A hand spray gun is held by its grip on a robot's tool bracket, between two jaws, and this is the lower one. With z 0 on the bracket's flat top, which is 64 mm wide, and x along it, the grip is 24 mm wide and 32 mm high with 7 mm corner radii, its middle lies at z 36, and shoulders on the gun bound it at x 31.9 and 98.1; the upper jaw begins at z 36.5, and four M5 screws at x 40 and 90, y ±22, pass up through the bracket and both jaws. The nozzle, at x 198, pushes back toward the bracket with about 8 N whenever it sprays, the gun must not shift in paint mist and solvent, and ten are needed a year.

The gun's own shoulders can locate it lengthwise, so I make the jaw 66 mm long, with 0.1 mm left at each end. A channel 24.2 mm wide guides the grip sideways.

The channel's floor is at z 20, under the grip, and the jaw ends at z 35.5. It therefore holds 15.5 mm of the grip's 32. A 1 mm gap stays between the jaws, so the screws squeeze the grip before the jaws can meet.

I mill it from 6061, as a plastic jaw would creep under steady screw load and let the gun turn. The channel runs straight through and is open above, so a plain end mill cuts it. Its square corners don't matter, because the grip's are rounded.

At 60 mm wide it keeps 5 mm of metal outside the screw holes and fits on the bracket. The spray's 8 N acts 133 mm from the grip's middle. That is 1.1 N m, or 21 N on each pair of screws.

CAD program (FreeCAD, mm):

```python
"""Lower grip clamp."""

import FreeCAD as App
import Part
from FreeCAD import Vector

CLEAR = {2.5: 2.9, 3: 3.4, 4: 4.5, 5: 5.5, 6: 6.6, 8: 9, 10: 11, 12: 13.5}

GRIP_W, GRIP_H, GRIP_Z, SADDLE_X = 24, 32, 36, (28, 102)
SADDLE_SCREWS = [(x, y) for x in (40, 90) for y in (-22, 22)]
SADDLE_FOOT = GRIP_Z - GRIP_H / 2


def block(x0, x1, y0, y1, z0, z1):
    return Part.makeBox(x1 - x0, y1 - y0, z1 - z0, Vector(x0, y0, z0))


z0 = 0
z1 = GRIP_Z - 0.5

jaw = block(SADDLE_X[0] + 4, SADDLE_X[1] - 4, -30, 30, z0, z1)
corners = [e for e in jaw.Edges if e.BoundBox.ZLength > (z1 - z0) / 2]
jaw = jaw.makeFillet(4, corners)

jaw = jaw.cut(block(*SADDLE_X, -GRIP_W / 2 - 0.1, GRIP_W / 2 + 0.1, SADDLE_FOOT, SADDLE_FOOT + GRIP_H))
for x, y in SADDLE_SCREWS:
    jaw = jaw.cut(Part.makeCylinder(CLEAR[5] / 2, z1 - z0, Vector(x, y, z0)))

result = jaw
Part.show(result)
```
